A servo motor's pinion drives this wheel, the first and fastest in the gear train. Distances count from its axis, heights from the deck below.

- Motor pinion: 9 teeth, module 0.3, shift +0.4, 8.7 mm away, from 0.1 to 1.4 mm high. Reduction 5.3 to 5.6.
- The wheel enters sideways through a slot from 0 to 1.6 mm high, and runs on a bush face at 0.3 mm.
- It is fixed to a 15-tooth pinion, module 0.3, shift +0.4, whose end is turned to 4.8 mm over 1 mm, up to a shoulder.
- Two M2 screws pass at 8.68 mm.
- The next wheel in the train overlaps this one, with its underside at 1.55 mm.
- 0.17 N m at stall, up to 5,300 rpm, greased.
- 1,500 wheels are needed yearly.

The slot and the next wheel set the thickness. At 1 mm the wheel keeps 0.3 mm of air above and below in the slot, and 0.25 mm under the next wheel, and its teeth carry only 0.17 / 0.00735 = 23 N. Forty-nine teeth at module 0.3 give 5.44:1. A shift of −0.4 balances the pinion's, so the centres stay at 8.7 mm. The tips reach 15.06 mm and pass the screws with 0.15 mm.

Such a thin disc has little grip on a plain press seat. The hole is therefore toothed to match the pinion's turned-down end: flanks carry the torque, and the press is 0.01 mm on flanks and tips.

The wheel is 16MnCr5, turned, broached, hobbed, case-hardened and ground flat. Its teeth are thinned by 0.05 mm for running play.

The part in CadQuery (millimetres):

```python
"""First wheel. Its underside is z = 0, which lies 0.3 mm above the deck."""

import math
import cadquery as cq

STAGES = ((0.3, 9, 49), (0.3, 15, 48), (0.4, 11, 36), (0.5, 13, 33))
BACKLASHES = (0.05, 0.02, 0.04, 0.04)  # each comes off the stage's wheel; the flanks stay as hardened
PRESSURE_ANGLE, ROOT_ROUND = 20, 0.3
SHIFT, WHEEL_SHIFTS = 0.4, (-0.4, -0.4, -0.275, -0.4)  # pinions are shifted out, wheels in; the two middle stages span the same axes
PINIONS = [dict(module=module, teeth=teeth, shift=SHIFT) for module, teeth, _ in STAGES]
WHEELS = [dict(module=module, teeth=teeth, shift=shift) for (module, _, teeth), shift in zip(STAGES, WHEEL_SHIFTS)]
STUBS = {1: (4.8, 4.2), 2: (4.5, 3.9), 3: (6.9, 5.9)}  # a pinion's turned-down end, and its wheel's pilot hole
SEATS = {2: 5.2, 3: 7.5}
STUB_ROOM = 0.2
PRESS = 0.01
WHEEL_1_T = 1


def polar(radius, angle, x=0):
    return x + radius * math.cos(math.radians(angle)), radius * math.sin(math.radians(angle))


def tip_diameter(module, teeth, shift):
    return module * (teeth + 2 + 2 * shift)


def gear(height, module, teeth, shift, thin=0, tip_d=None, pilot_d=None):
    """Involute teeth with rounded roots, the first one on +x. With a pilot hole's diameter, a toothed hole: its teeth start at that diameter, without rounded roots."""
    alpha, pitch_r = math.radians(PRESSURE_ANGLE), module * teeth / 2
    base_r, tip_r = pitch_r * math.cos(alpha), (tip_d or tip_diameter(module, teeth, shift)) / 2
    root_r = pilot_d / 2 if pilot_d else pitch_r - module * (1.25 - shift)
    thickness = module * (math.pi / 2 + 2 * shift * math.tan(alpha)) - thin

    def flank(r, side=1, wider=0):
        roll = math.acos(min(base_r / r, 1))
        half = thickness / (2 * pitch_r) + math.tan(alpha) - alpha - math.tan(roll) + roll + wider / r
        return polar(r, side * math.degrees(half))

    foot_r = max(base_r, root_r + ROOT_ROUND * module * (-0.1 if pilot_d else 1.3))

    # half a tooth, from the middle of its tip down into the root circle
    half_tooth = (
        cq.Workplane("XY")
        .moveTo(tip_r, 0)
        .threePointArc(flank(tip_r, 0.5), flank(tip_r))
        .threePointArc(flank(0.55 * foot_r + 0.45 * tip_r), flank(foot_r))
    )
    if not pilot_d:
        half_tooth = half_tooth.tangentArcPoint(
            flank(root_r - 0.01 * module, wider=ROOT_ROUND * module), relative=False
        )
    tooth = (
        half_tooth
        .lineTo(*flank(0.9 * root_r))
        .lineTo(0.8 * root_r, 0)
        .close()
        .extrude(height)
        .mirror("XZ", union=True)
        .val()
    )

    all_teeth = (
        cq.Workplane("XY")
        .polarArray(0, 0, 360, teeth)
        .eachpoint(lambda loc: tooth.moved(loc))
    )
    return cq.Workplane("XY").circle(root_r).extrude(height).union(all_teeth)


def stub_hole(k, height):
    """The toothed hole in which wheel k grips the turned-down end of its pinion."""
    stub_d, pilot_d = STUBS[k]
    return gear(height, **PINIONS[k], thin=PRESS, tip_d=stub_d + (STUB_ROOM if k in SEATS else -PRESS), pilot_d=pilot_d)


k = 1
thickness = WHEEL_1_T

result = gear(thickness, **WHEELS[k - 1], thin=BACKLASHES[k - 1]).cut(stub_hole(k, thickness))
```
